- Holds the lid of a small case shut; a thumb pushes it up to open, with 3 to 10 N.
- Datum: the lower edge of the lid's skirt, on a flat milled 0.15 mm deep in its outside. The flat is 5.7 mm wide and ends in a ledge 3.5 mm above the edge.
- Base: a rounded bead of radius 1.1 mm. Its crest is 1.1 mm below the edge and 0.15 mm out from the flat; the wall beneath is set back 0.3 mm.
- The catch must snap over the bead and then keep the lid pressed down.
- Catch and walls together are expected to yield about 1 mm per 47 N. Play in the lid takes up 0.1 mm.
- It must be comfortable under a thumb, and is gilded.
- 10,000 a year.

A strip with a rolled end is spring, cam and thumb grip in one piece. It is made of half-hard brass C260, 0.46 mm thick, in a progressive die, and soft-soldered to the flat so that it keeps its temper.

The leg is 3.5 mm long, so its end stands on the ledge, which takes the thumb's push. The strip is 4.8 mm wide and fits the flat.

The roll is 4 mm across. Its centre lies 1.73 mm out from the flat and 2.2 mm below the edge. That makes it overlap the bead by 0.42 mm at the crest and 0.2 mm when shut. Less the play, it presses with about 0.32 x 47 = 15 N in passing and 5 N at rest. The thumb feels only part of this, through the slope; the opening force has to be tested.

The curl runs through 315 degrees, so the bead meets smooth strip and not the cut end. The roll's side edges are rounded by 0.3 mm.

CAD program (FreeCAD, mm):

```python
"""Catch. A leg, a bend outward and a roll. The origin lies on the lid's flat, at the skirt's edge.
Drawn upside down: +Z points down on the shut case, and +Y outward."""

import FreeCAD as App
import Part
from FreeCAD import Vector
from math import cos, radians, sin, sqrt

BEAD_Z, BEAD_ROUND = 8, 1.1  # height of the bead's crest above the base's underside, and the bead's radius
SEAT_Z = 9.1  # where the lid's edge lands on the shoulder
CATCH_W, ROLL_R = 4.8, 2
ROLL_EDGE = 0.3
STRIP, CATCH_BEND, CURL = 0.46, 0.6, 315  # half-hard
CATCH_LEG, FLAT_DEPTH = 3.5, 0.15  # the leg is soldered to a flat on the skirt, its foot on the flat's ledge
BITE, PRELOAD = 0.42, 0.2  # how far it lies in the bead at the crest, and when shut; the lid's play takes 0.1 of each
ROLL_Y = FLAT_DEPTH + ROLL_R - BITE  # the roll's centre, outside the flat and past the skirt's edge
ROLL_Z = SEAT_Z - BEAD_Z + sqrt((ROLL_R + BEAD_ROUND - PRELOAD) ** 2 - (ROLL_R + BEAD_ROUND - BITE) ** 2)

neck_z = ROLL_Z - ROLL_R  # the neck's underside as drawn, its upper face in use
bend_y, bend_z = STRIP + CATCH_BEND, neck_z - CATCH_BEND  # the bend's centre
bore_r = ROLL_R - STRIP
end_y, end_z = cos(radians(CURL - 90)), sin(radians(CURL - 90))  # from the roll's centre towards the strip's end


def point(y, z):
    return Vector(-CATCH_W / 2, y, z)


def bend_middle(radius):
    return point(bend_y - radius * sqrt(0.5), bend_z + radius * sqrt(0.5))


foot_outer = point(0, -CATCH_LEG)
leg_outer = point(0, bend_z)
neck_outer = point(bend_y, neck_z + STRIP)
bore_start = point(ROLL_Y, neck_z + STRIP)
bore_top = point(ROLL_Y, ROLL_Z + bore_r)
bore_end = point(ROLL_Y + bore_r * end_y, ROLL_Z + bore_r * end_z)
roll_end = point(ROLL_Y + ROLL_R * end_y, ROLL_Z + ROLL_R * end_z)
roll_top = point(ROLL_Y, ROLL_Z + ROLL_R)
roll_start = point(ROLL_Y, neck_z)
neck_inner = point(bend_y, neck_z)
leg_inner = point(STRIP, bend_z)
foot_inner = point(STRIP, -CATCH_LEG)

profile = [
    Part.LineSegment(foot_outer, leg_outer),
    Part.Arc(leg_outer, bend_middle(STRIP + CATCH_BEND), neck_outer),
    Part.LineSegment(neck_outer, bore_start),
    Part.Arc(bore_start, bore_top, bore_end),
    Part.LineSegment(bore_end, roll_end),
    Part.Arc(roll_end, roll_top, roll_start),
    Part.LineSegment(roll_start, neck_inner),
    Part.Arc(neck_inner, bend_middle(CATCH_BEND), leg_inner),
    Part.LineSegment(leg_inner, foot_inner),
    Part.LineSegment(foot_inner, foot_outer),
]
catch = Part.Face(Part.Wire([curve.toShape() for curve in profile])).extrude(Vector(CATCH_W, 0, 0))

roll_edges = [
    edge for edge in catch.Edges
    if isinstance(edge.Curve, Part.Circle) and abs(edge.Curve.Radius - ROLL_R) < 1e-6
]
catch = catch.makeFillet(ROLL_EDGE, roll_edges)

result = catch
Part.show(result)
```
